Many users, in thin gloves, lift the clear lid off a spin coater by this handle before and after every run.

- Lid: acrylic, 5 mm thick, about 0.31 kg. The handle stands on its upper face over a 5 mm hole. There is free space underneath for a screw head and a 1 mm washer.
- A 9 mm hole through which liquid is dropped on the wafer lies 44 mm in front, centre to centre. It must stay in view and within reach.
- The machine's height limit leaves 66 mm above the lid.
- A hand may rest on the handle with 50 N.
- Drops of photoresist and isopropanol, wiped off daily.
- Quantity: 120 a year.

The lid is lifted straight up, so fingers need an edge to hook under. The knob has an 11 mm stem and a 25.5 mm head, which overhangs it by 7 mm all round. The stem is 16 mm high, enough for gloved fingertips between lid and head.

It is turned from stainless 303, which cuts freely and stands the solvents, and then polished rather than coated, so nothing can chip off. It weighs about 35 g, little beside the lid. The head's rims are rounded to 1.5 mm to spare gloves.

An M4 thread, 9 mm deep, takes a screw from below, so the top stays closed and easy to wipe. A 12 mm screw passes washer and lid and still has 6 mm of thread.

The stem's foot spreads the resting hand over the acrylic round the 5 mm hole: 50 / (π/4 × (11² − 5²)) = 0.7 MPa. At 23.5 mm high, the knob stays well below the height limit.

The model, in FreeCAD:

```python
"""Knob."""

import FreeCAD as App
import Part
from FreeCAD import Vector

UP = Vector(0, 0, 1)
G18 = 9.73  # ISO 228 G1/8
PITCH = {2: 0.4, 3: 0.5, 4: 0.7, 5: 0.8, G18: 0.907, 12: 1.5, 36: 1.5}
TAP_DRILL = {2: 1.6, 3: 2.5, 4: 3.3, 5: 4.2, G18: 8.8, 36: 34.5}
DRILL_POINT = 0.3  # height of a 118 degree point, in diameters
KNOB_D = 25.5
KNOB_H = 23.5
KNOB_STEM = 11
KNOB_NECK, KNOB_RIM, KNOB_R, KNOB_LAND, KNOB_CROWN, KNOB_STEP = 16, (18.5, 21), 1.5, 21, 19, 1
KNOB_THREAD = 9


def drill_depth(d, thread_depth):
    return thread_depth + round(3 * PITCH[d])


def tapped_hole(shape, d, depth):
    drill_d = TAP_DRILL[d]
    drilled = drill_depth(d, depth)
    shape = shape.cut(Part.makeCylinder(drill_d / 2, drilled))
    shape = shape.cut(Part.makeCone(drill_d / 2, 0, DRILL_POINT * drill_d, Vector(0, 0, drilled)))
    return shape.cut(Part.makeCylinder(d / 2, depth))


def turned(*outline):
    """Revolves an outline of (diameter, height) about z."""
    points = [Vector(d / 2, 0, z) for d, z in outline]
    half = Part.Face(Part.makePolygon(points + points[:1]))
    return half.revolve(Vector(0, 0, 0), UP, 360)


land = KNOB_H - KNOB_STEP
knob = turned((0, 0), (KNOB_STEM, 0), (KNOB_STEM, KNOB_NECK), *[(KNOB_D, z) for z in KNOB_RIM], (KNOB_LAND, land), (KNOB_CROWN + KNOB_STEP / 2, land), (KNOB_CROWN, KNOB_H), (0, KNOB_H))
circles = [e for e in knob.Edges if isinstance(e.Curve, Part.Circle)]
rims = [e for e in circles if abs(e.Curve.Radius - KNOB_D / 2) < 1e-4 or abs(e.Curve.Center.z - KNOB_NECK) < 1e-4]
knob = knob.makeFillet(KNOB_R, rims)
knob = tapped_hole(knob, 4, KNOB_THREAD)

result = knob
Part.show(result)
```
